A tethered test robot has a triangular welded frame. One beam ties its two long sides together and props the rear edge of the plate that carries the drives.

- Datum: the middle of the beam's centre line, seen from above.
- The sides' inner faces are 1,242 mm apart on that line. They converge toward the rear, each 30 degrees from square to the beam. The sides are 101.6 mm deep.
- The plate lies on top, level with the sides' tops. Its rear edge ends 34 mm behind the centre line, over the middle 480 mm.
- A drive's round flange hangs under the plate in front. It leaves 27 mm free ahead of the centre line.
- Load: up to 10 kN downward, spread over the middle 480 mm.
- Dry hall. One a year.

The load bends the beam by 5 kN × (621 − 120) mm = 2.5 kN m. Rectangular tube, 50.8 wide, 76.2 high and 4.76 mm thick, takes that at about 126 MPa, counted at the vent hole in its lower wall. S235 is enough.

The width follows from the room. The front face stands 25.4 mm from the centre line, inside the 27 mm that the drive's flange leaves. At the back, 8.6 mm of plate remains beside the tube for the weld bead.

Both ends are sawn at 30 degrees, so they meet the converging sides flat and need no fitted pieces. The side toward the front is the longer one. Welding closes both ends, so a 5 mm hole in the underside lets the hot air out. For one beam a year, a saw and a drill are all the equipment it needs.

The part in CadQuery (millimetres):

```python
"""Cross beam."""

import math
import cadquery as cq

WALL = 4.76
TUBE_R = 8
BEAM_W, CROSS_W = 76.2, 50.8
SIDE_OUT = 565
CROSS_Y = -98
VENT_D = 5  # vents of closed tubes

SIDE_IN = SIDE_OUT - BEAM_W
MITRE = 30

w, h = CROSS_W, BEAM_W
length = 2 * (SIDE_IN - CROSS_Y / 2) / math.cos(math.radians(MITRE))
lean = w / 2 * math.tan(math.radians(MITRE))

bore = (
    cq.Workplane("XY")
    .box(length + 2 * h, w - 2 * WALL, h - 2 * WALL)
    .edges("|X")
    .fillet(TUBE_R - WALL)
)
mitred = (
    cq.Workplane("XY")
    .polyline([
        (-length / 2 - lean, -w / 2),
        (length / 2 + lean, -w / 2),
        (length / 2 - lean, w / 2),
        (-length / 2 + lean, w / 2),
    ])
    .close()
    .extrude(h, both=True)
)
vent = cq.Workplane("XY").circle(VENT_D / 2).extrude(-h)

tube = (
    cq.Workplane("XY")
    .box(length + 2 * h, w, h)
    .edges("|X")
    .fillet(TUBE_R)
    .cut(bore)
    .intersect(mitred)
    .cut(vent)
)

result = tube
```
